- Job: turns with a palletizing robot's elbow reducer and moves the upper arm through a rod. 300 a year.
- Datum: shoulder line at the arm's middle plane; x forward, y left, z up; millimetres.
- Reducer output: face at y = 138, 208 across. Nine M16 screws on a 160 circle, at 60°, 180° and 300° from rearward and 20° either side of each, reach 30 past the face.
- Lower arm: turns on this part in a ball bearing of 110 bore, y = 73 to 101. Its leg ends at y = 103.
- Rod eye: centre x = −400, z = 0; 56 wide, radius 58. Its 55 shaft has a 66 × 5 head at the right.
- Frame cheek: y = 152.
- Rubber stops at y = 128: a vertical face at x = 75 meets it at −21.5°, a level one at z = −115.5 at 121.5° (tail up).
- Zero gauge pin: 8 diameter, z = 180, from the left.
- Load: 7,000 N m peak; rod force 17.5 kN with the rod square to the crank, and up to 41.4 kN with it 65° from square, which is as far as the controller lets it lean.

The rod pulls in the arm's middle plane, but the reducer sits well to the left. That offset of about 125 mm turns the 17.5 kN square to the crank into 2.2 kN m of twist. With the rod 65° from square, 17.5 × tan 65° = 37.5 kN also pulls along the crank, and adds 4.7 kN m of side bending. So the shape is a deep, ribbed web that cranks inward to a fork. Ductile iron, sand-cast with a cored slot, gives that form in one piece.

The hub is 32 mm thick at the screws, which lets the M16 threads run through with 30 mm engaged. It stops at y = 106, 3 mm clear of the lower arm's leg. A 208 mm recess centres it on the reducer, and a 28 mm long spigot carries the bearing.

The fork's slot is 68 mm wide, leaving 6 mm on each side of the eye, with 9 mm radii along its edges. Its 36 mm prongs, less the head's seat, press on the shaft with at most 41,400 / (55 × 67) = 11.2 MPa. Two lugs on the hub meet the stops, and the upper one also takes the gauge pin. Deep pockets from below take out iron at the knee and in the rib.

The model, in CadQuery:

```python
"""Crank."""

import math
import cadquery as cq

CRANK = 400
TAIL = (-CRANK, 0, 0)
DRAFT, STOCK = 1.1, 3
SLOPE = math.tan(math.radians(DRAFT))
LEAD_IN = 0.6
TIGHT = 0.03
DRILL_POINT = math.tan(math.radians(20))
ZERO_PIN_D, ZERO_PIN_ARMS = 8, 180  # a gauge pin passes two reamed holes only while its axis stands at zero
BEARING_BORE, BEARING_WIDTH = 110, 28  # 6022
ELBOW_STOPS = (-21.5, 121.5)  # the angles at which the crank's lugs meet their pads
LOWER_HUB, LEFT_LEG = 122, 103
CRANK_ROWS = [(-400, -62, 62, -50, 46, 14), (-325, -58, 100, -78, 36, 14), (-265, -14, 138, -100, 26, 14), (-205, 42, 146, -112, 30, 10),
              (-150, 58, 146, -122, 56, 10), (-60, 80, 145, -140, 98, 10), (0, 112, 143, -146, 98, 10)]  # the rib runs out under the hub, on the lower lug
CRANK_RELIEF = [(-50, -126, 100), (135, -126), (135, 125), (-290, 125), (-290, 44), (-176, -19, 60)]  # the room that the lower arm sweeps, over the web's rib
CRANK_LUGS = ([(-100, -50, 10), (35, -190, 20), (75, -190, 8), (75, -50, 10)], [(20, -115.5, 10), (162, -115.5, 10), (176, -86, 14), (98, 60, 10), (20, 60, 10)])  # as they stand at their stops
OUTPUT_Y, HUB_Y, CRANK_Y = 138, 143, 106  # reducer's output face, hub's rim, crank's inner face
FORK_INNER, FORK_OUTER, FORK_BOSS, FORK_BORE, FORK_HEAD, FORK_LOCK = 34, 70, 56, 55, 66, 41
ARM_NOSE, ARM_CIRCLE, ARM_SCREW = 208, 160, 16
ARM_ANGLES = [post + side for post in (60, 180, 300) for side in (-20, 0, 20)]


def belt(circles, inset=0.0):
    """The outline that runs anticlockwise round circles (x, y, radius), like a belt; a negative radius is a hollow."""
    rounds = [(cq.Vector(x, y), r - inset if r else 0) for x, y, r in circles]
    lines = []
    for (a, ra), (b, rb) in zip(rounds, rounds[1:] + rounds[:1]):
        along = b - a
        angle = math.atan2(along.y, along.x) - math.acos((ra - rb) / along.Length)
        out = cq.Vector(math.cos(angle), math.sin(angle))
        lines.append((a + out * ra, b + out * rb))
    edges = []
    for (start, end), (onward, _) in zip(lines, lines[1:] + lines[:1]):
        edges.append(cq.Edge.makeLine(start, end))
        if (onward - end).Length > 1e-6:
            edges.append(cq.Edge.makeTangentArc(end, end - start, onward))
    return cq.Wire.assembleEdges(edges)


def outline(corners):
    """An anticlockwise polygon with rounded corners (x, y, radius)."""
    circles = []
    for k, (x, y, *radius) in enumerate(corners):
        here, r = cq.Vector(x, y), sum(radius)
        back, ahead = ((cq.Vector(*corners[(k + step) % len(corners)][:2]) - here).normalized() for step in (-1, 1))
        centre = here + (back + ahead) * (r / back.cross(ahead).Length) if r else here
        circles.append((centre.x, centre.y, math.copysign(r, ahead.cross(back).z)))
    return belt(circles)


def pocket(circles, z0, z1, radius):
    """A pocket that narrows with draft from z0 up to z1, with a rounded floor."""
    sections = [belt(circles, (z - z0) * SLOPE).moved(cq.Location((0, 0, z))) for z in (z0, z1)]
    return cq.Workplane(obj=cq.Solid.makeLoft(sections, True)).faces(">Z").edges().fillet(radius)


def spun(points, centre=(0, 0, 0)):
    """A body of revolution about the y direction, from the points (radius, y) of its half section."""
    return cq.Workplane("XY", origin=centre).polyline(points).close().revolve(360, (0, 0, 0), (0, 1, 0))


def rod(d, y0, y1, centre=(0, 0, 0)):
    return cq.Workplane("XZ", origin=(centre[0], y1, centre[2])).circle(d / 2).extrude(y1 - y0)


def prism(corners, y0, y1):
    """An outline in the side view, x forward and z up, drawn from y0 to y1."""
    side = cq.Workplane("XZ", origin=(0, y1, 0))
    return side.add(outline(corners).moved(side.plane.location)).toPending().extrude(y1 - y0)


def row_at(rows, x):
    """The section at x, on smooth curves through the rows that never overshoot them."""
    rates = [[(v - u) / (b[0] - a[0]) for u, v in zip(a, b)] for a, b in zip(rows, rows[1:])]
    slopes = [rates[0], *([2 * p * q / (p + q) if p * q > 0 else 0 for p, q in zip(a, b)] for a, b in zip(rates, rates[1:])), rates[-1]]
    k = max(k for k in range(len(rates)) if rows[k][0] <= x + 1e-6)
    h = rows[k + 1][0] - rows[k][0]
    t = (x - rows[k][0]) / h
    return [(1 + 2 * t) * (1 - t) ** 2 * a + t * (1 - t) ** 2 * h * p + t * t * (3 - 2 * t) * b + t * t * (t - 1) * h * q
            for a, b, p, q in zip(rows[k], rows[k + 1], slopes[k], slopes[k + 1])]


def limb(rows, slope=SLOPE, count=14):
    """A cast limb lofted along x through evenly spaced sections, with draft from the parting at z = 0."""
    start, end = rows[0][0], rows[-1][0]
    sections = []
    for k in range(count + 1):
        x, y0, y1, z0, z1, r = row_at(rows, start + (end - start) * k / count)
        corners = [(y0, 0), (y0 - z0 * slope, z0, r), (y1 + z0 * slope, z0, r), (y1, 0), (y1 - z1 * slope, z1, r), (y0 + z1 * slope, z1, r)]
        sections.append(outline(corners).moved(cq.Plane.named("YZ", (x, 0, 0)).location))
    return cq.Workplane(obj=cq.Solid.makeLoft(sections))


# casting
part = limb(CRANK_ROWS, slope=2 * SLOPE)
part = part.cut(prism(CRANK_RELIEF, 0, CRANK_Y + 1).faces(">Y").edges().fillet(4))
for lug, angle in zip(CRANK_LUGS, ELBOW_STOPS):
    part = part.union(prism(lug, CRANK_Y + 3, HUB_Y + STOCK - 1).rotate((0, 0, 0), (0, -1, 0), angle))

hub_r, hub_top = LOWER_HUB - 2, HUB_Y + STOCK
hub = spun([(0, CRANK_Y), (hub_r, CRANK_Y), (hub_r - (hub_top - CRANK_Y) * SLOPE, hub_top), (0, hub_top)])
part = part.union(hub.edges("<Y").fillet(5))
part = part.union(rod(124, LEFT_LEG - 30 - STOCK, CRANK_Y + 5))

part = part.cut(pocket([(-302, 56, 17), (-252, 92, 14)], -110, -14, 8))  # pocket in the knee
part = part.cut(pocket([(-205, 97, 14), (-150, 103, 12)], -125, -50, 8))  # and in the rib

fork_y = FORK_OUTER + STOCK
fork_r = FORK_BOSS - fork_y * SLOPE
part = part.union(spun([(0, -fork_y), (-fork_r, -fork_y), (-FORK_BOSS, 0), (-fork_r, fork_y), (0, fork_y)], TAIL))

# cores
slot = prism([(-490, -90, 10), (-352, -90, 10), (-325, -26, 20), (-200, 20, 10), (-200, 110, 10), (-490, 110, 10)], -FORK_INNER, FORK_INNER)
part = part.cut(slot.faces("|Y").edges().fillet(9))
part = part.cut(rod(64, 40, 180))

# hub rim, reducer pilot and reducer screws
pilot_r = ARM_NOSE / 2
part = part.cut(spun([(0, OUTPUT_Y), (pilot_r, OUTPUT_Y), (pilot_r, HUB_Y - LEAD_IN), (pilot_r + LEAD_IN, HUB_Y),
                      (125, HUB_Y), (125, HUB_Y + STOCK + 1), (0, HUB_Y + STOCK + 1)]))
screws = [(-ARM_CIRCLE / 2 * math.cos(math.radians(a)), ARM_CIRCLE / 2 * math.sin(math.radians(a))) for a in ARM_ANGLES]
part = part.cut(cq.Workplane("XZ", origin=(0, OUTPUT_Y, 0)).pushPoints(screws).circle(ARM_SCREW / 2).extrude(OUTPUT_Y - CRANK_Y))

# bearing spigot
end = LEFT_LEG - 30
spigot_r = (BEARING_BORE + TIGHT) / 2
part = part.cut(spun([(0, end - STOCK - 1), (65, end - STOCK - 1), (65, end + BEARING_WIDTH), (spigot_r, end + BEARING_WIDTH),
                      (spigot_r, end + LEAD_IN), (spigot_r - LEAD_IN, end), (0, end)]))

# faces, bores and lock screw of the fork for the parallel rod's shaft
part = part.cut(rod(2 * FORK_BOSS + 4, FORK_OUTER, FORK_OUTER + 21, TAIL))
part = part.cut(rod(2 * FORK_BOSS + 4, -FORK_OUTER - 21, -FORK_OUTER, TAIL))
head_r, bore_r, seat = (FORK_HEAD + 1) / 2, FORK_BORE / 2, 5 - FORK_OUTER
part = part.cut(spun([(0, -FORK_OUTER), (head_r, -FORK_OUTER), (head_r, seat), (bore_r + LEAD_IN, seat),
                      (bore_r, seat + LEAD_IN), (bore_r, FORK_OUTER + 0.5), (0, FORK_OUTER + 0.5)], TAIL))
# M8 thread, drawn at its major diameter and drilled three pitches deeper
thread_end = 16 - FORK_OUTER
drill_end = thread_end + 3 * 1.25
part = part.cut(spun([(0, -FORK_OUTER), (4, -FORK_OUTER), (4, thread_end), (3.4, thread_end),
                      (3.4, drill_end), (0, drill_end + 3.4 * DRILL_POINT)], (FORK_LOCK - CRANK, 0, 0)))

# zero pin hole
pin_r, pin_y = ZERO_PIN_D / 2, HUB_Y + STOCK - 1
part = part.cut(spun([(0, pin_y), (pin_r, pin_y), (pin_r, pin_y - 20), (0, pin_y - 20 - pin_r * DRILL_POINT)], (0, 0, ZERO_PIN_ARMS)))

result = part
```
